Design the fixed axle for a free-running gear inside the cast-iron frame of a hand drill. All distances are along its axis, from the axis of the large wheel that the gear meets.

- Gear: 6.0 mm bore, 15 mm long, running between 27 and 42 mm. It needs about 0.3 mm of end play.
- Inner support: the frame's face is at 26.7 mm. Behind it is a 6.0 mm bore down to 20.2 mm, then 5.8 mm to a flat floor at 19.6 mm.
- Outer support: an 8.0 mm bore from 45 to 52 mm. Beyond it an 8.5 mm passage leads outside, and the tip of a handle's stud comes in as far as 57 mm.
- The axle goes in from outside with the gear already in place, and a repairer must be able to get it out again the same way.
- Worst load: 165 N across the gear at 38 mm.
- Greased once. 30,000 a year.

The axle has to locate the gear as well as carry it, and it can only be reached from one end. So I let it bottom on the flat floor at 19.6 mm. A 22.4 mm tail then puts its shoulder at 42 mm, which leaves the gear 0.3 mm between shoulder and frame. The play hangs on that length, on the 7.1 mm from the frame's face to the floor and on the gear's own 15 mm, but not on how hard the press pushes.

It is free-cutting steel, turned and blackened. The tail is 5.95 mm for the 6.0 mm bores, with a 0.75 mm chamfer that finds the inner bore and clears the narrower drilled end. The head is 10 mm long and knurled to 8.08 mm. Seven millimetres of it grip the iron, and the rest reaches in to the gear.

Carried at both ends, the tail sees about 700 N·mm, or 34 MPa. An M4 thread in the head, tapped 6 mm deep, lets a screw draw the axle out.

The model, in FreeCAD:

```python
"""Idler axle. Its shoulder, 42 mm from the large wheel's axis, is z = 0, and z points out of the frame."""

from math import radians, tan
import FreeCAD as App
import Part
from FreeCAD import Vector

PLAY = 0.05
CHAMFER = 0.5
KNURL_RISE = 0.08  # seats pressed into the iron are straight-knurled up by this, and drawn plain over their crests
MODULE = 1.5
WHEEL_TEETH = 56
PINION_LENGTH = 15
PINION_HEEL = MODULE * WHEEL_TEETH / 2
REAR_FACE = 72.5
REAR_THREAD, TAP_ROOM = 18, 2.5
SPINDLE_D = 8
JOURNAL_D = 6
JOURNAL_DEPTH = 6.5
TIP_CHAMFER = 0.75
REAM_ROOM = 0.6
DRILL_POINT = tan(radians(20))
IDLER_PLAY, PULL_THREAD = 0.3, (4, 0.7, 6, 8)  # M4 to draw the axle out by: thread, pitch, tapped and drilled depth
SPINE_REAR = PINION_HEEL - PINION_LENGTH - IDLER_PLAY
AXLE_HEAD = REAR_FACE - REAR_THREAD - TAP_ROOM - PINION_HEEL
AXLE_TAIL = PINION_HEEL - SPINE_REAR + JOURNAL_DEPTH + REAM_ROOM  # it stands on the flat floor of its bore


def tapped_hole(d, pitch, tapped, drilled):
    """A blind thread, down from z = 0."""
    core = (d - pitch) / 2
    point = core * DRILL_POINT
    thread = Part.makeCylinder(d / 2, tapped, Vector(0, 0, -tapped))
    drill = Part.makeCylinder(core, drilled, Vector(0, 0, -drilled))
    tip = Part.makeCone(0, core, point, Vector(0, 0, -drilled - point))
    return thread.multiFuse([drill, tip]).removeSplitter()


def chamfer_bottom(shape, size):
    """Chamfer the lowest edge."""
    edge = min(shape.Edges, key=lambda e: e.BoundBox.ZMax)
    return shape.makeChamfer(size, [edge])


head = chamfer_bottom(Part.makeCylinder((SPINDLE_D + KNURL_RISE) / 2, AXLE_HEAD), CHAMFER / 2)
tail = chamfer_bottom(Part.makeCylinder((JOURNAL_D - PLAY) / 2, AXLE_TAIL, Vector(0, 0, -AXLE_TAIL)), TIP_CHAMFER)
axle = head.fuse(tail).cut(tapped_hole(*PULL_THREAD).translated(Vector(0, 0, AXLE_HEAD))).removeSplitter()

result = axle
Part.show(result)
```
